Three straps press a welding torch's soft grip into a block on a robot arm. With 60 holders a year, 180 are needed.

Datum: grip centre, x pointing away from the block.
- Grip: 36 mm across, round on this side. Its size varies a little from torch to torch.
- Block: front face at x = −3.5, with ridges up to x = −2 beyond y = ±31; 68 mm wide overall.
- M6 nuts in the block at y = ±27.5, bearing faces at x = −10.6, for M6 × 20 cap screws with 10 mm heads.
- The next strap is 25.5 mm along the handle.
- A knock on the torch's tip twists the grip with 5.7 N m, shared by three straps. Take friction as 0.3.
- The soft skin should not be crushed: about 335 N per strap.
- Shop air to 40 °C, near an arc, with spatter. The screws are retightened in service.

Each strap must hold 1.9 N m. At 0.2 N m a screw pulls 167 N, so two give 335 N. Pressed between strap and block, the grip resists with 2 × 335 × 0.3 × 0.018 = 3.6 N m. Creep may halve that, which is why the screws must stay adjustable.

So the ears never touch the block. Each has a land from ring to screw, ending at x = −2, and the 1.5 mm gap beneath takes up the grip's tolerance.

The strap is solid ASA filament, printed on edge, so that the hoop pull runs along the layers. The half ring is 5 mm thick and 18 mm wide, which leaves 7.5 mm between straps.

The ears are the critical place. On the ring's side of the screw 5.5 mm remains under the head; at the edge of the spot face the bending is 167 N × 6.5 mm, or 12 MPa over the full width. A 1.2 mm fillet there softens the notch, and a 15 mm blend joins ear to ring.

CAD program (CadQuery, mm):

```python
"""Strap. A half ring with two ears. The ears stand clear of the cradle, so that the screws draw the ring onto the grip."""

import math

import cadquery as cq

CLEAR = {3: 3.4, 5: 5.5, 6: 6.6}  # clearance holes
EDGE = 0.5  # broken edges of printed pieces
WIDTH = 68  # of arm, cradle and straps
PAD_X = 100
GRIP_X = 122
GRIP_R = 17.9
CRADLE_T = 20
STRAP_W = 18
STRAP_T = 5
STRAP_BLEND = 15
EAR_T, SPOT_D, SPOT_DEPTH, SPOT_MOUTH = 4.8, 13, 0.8, 7.5
SPOT_R = 1.2  # at the foot of each spot face's wall, behind the screw's head
EAR_LAND = 1.5  # under each ear, from the ring to the screw
STRAP_SCREW_Y = 27.5
CRADLE_BACK = PAD_X - GRIP_X
EAR_X = CRADLE_BACK + CRADLE_T + EAR_LAND
SIDES = (-1, 1)

seat = cq.Plane.named("YZ", origin=(EAR_X + EAR_T - SPOT_DEPTH, 0, 0))
ears = [(side * STRAP_SCREW_Y, 0) for side in SIDES]

# the blend between ring and ear: its centre, and where it meets the ring
ring_r = GRIP_R + STRAP_T
ear_top = EAR_X + EAR_T
blend_x = ear_top + STRAP_BLEND
blend_y = math.sqrt((ring_r + STRAP_BLEND) ** 2 - blend_x**2)
meet_x = blend_x * ring_r / (ring_r + STRAP_BLEND)
meet_y = blend_y * ring_r / (ring_r + STRAP_BLEND)

strap = (
    cq.Workplane("XY")
    .moveTo(EAR_X - EAR_LAND, GRIP_R)
    .lineTo(EAR_X - EAR_LAND, STRAP_SCREW_Y)
    .lineTo(EAR_X, STRAP_SCREW_Y)
    .lineTo(EAR_X, WIDTH / 2)
    .lineTo(ear_top, WIDTH / 2)
    .lineTo(ear_top, blend_y)
    .tangentArcPoint((meet_x, meet_y), relative=False)
    .threePointArc((ring_r, 0), (meet_x, -meet_y))
    .tangentArcPoint((ear_top, -blend_y), relative=False)
    .lineTo(ear_top, -WIDTH / 2)
    .lineTo(EAR_X, -WIDTH / 2)
    .lineTo(EAR_X, -STRAP_SCREW_Y)
    .lineTo(EAR_X - EAR_LAND, -STRAP_SCREW_Y)
    .lineTo(EAR_X - EAR_LAND, -GRIP_R)
    .lineTo(0, -GRIP_R)
    .threePointArc((GRIP_R, 0), (0, GRIP_R))
    .close()
    .extrude(STRAP_W / 2, both=True)
    .faces("|Z")
    .edges()
    .chamfer(EDGE)
)

# the spot faces are open to the ears' ends
mouths = (
    cq.Workplane(seat)
    .pushPoints([(side * WIDTH / 2, 0) for side in SIDES])
    .rect(SPOT_D, SPOT_MOUTH)
    .extrude(GRIP_R)
)
spot_faces = (
    cq.Workplane(seat)
    .pushPoints(ears)
    .circle(SPOT_D / 2)
    .extrude(GRIP_R)
    .faces("<X")
    .edges()
    .fillet(SPOT_R)
)
holes = cq.Workplane(seat).pushPoints(ears).circle(CLEAR[6] / 2).extrude(-(EAR_T + EAR_LAND))

result = strap.cut(mouths).cut(spot_faces).cut(holes)
```
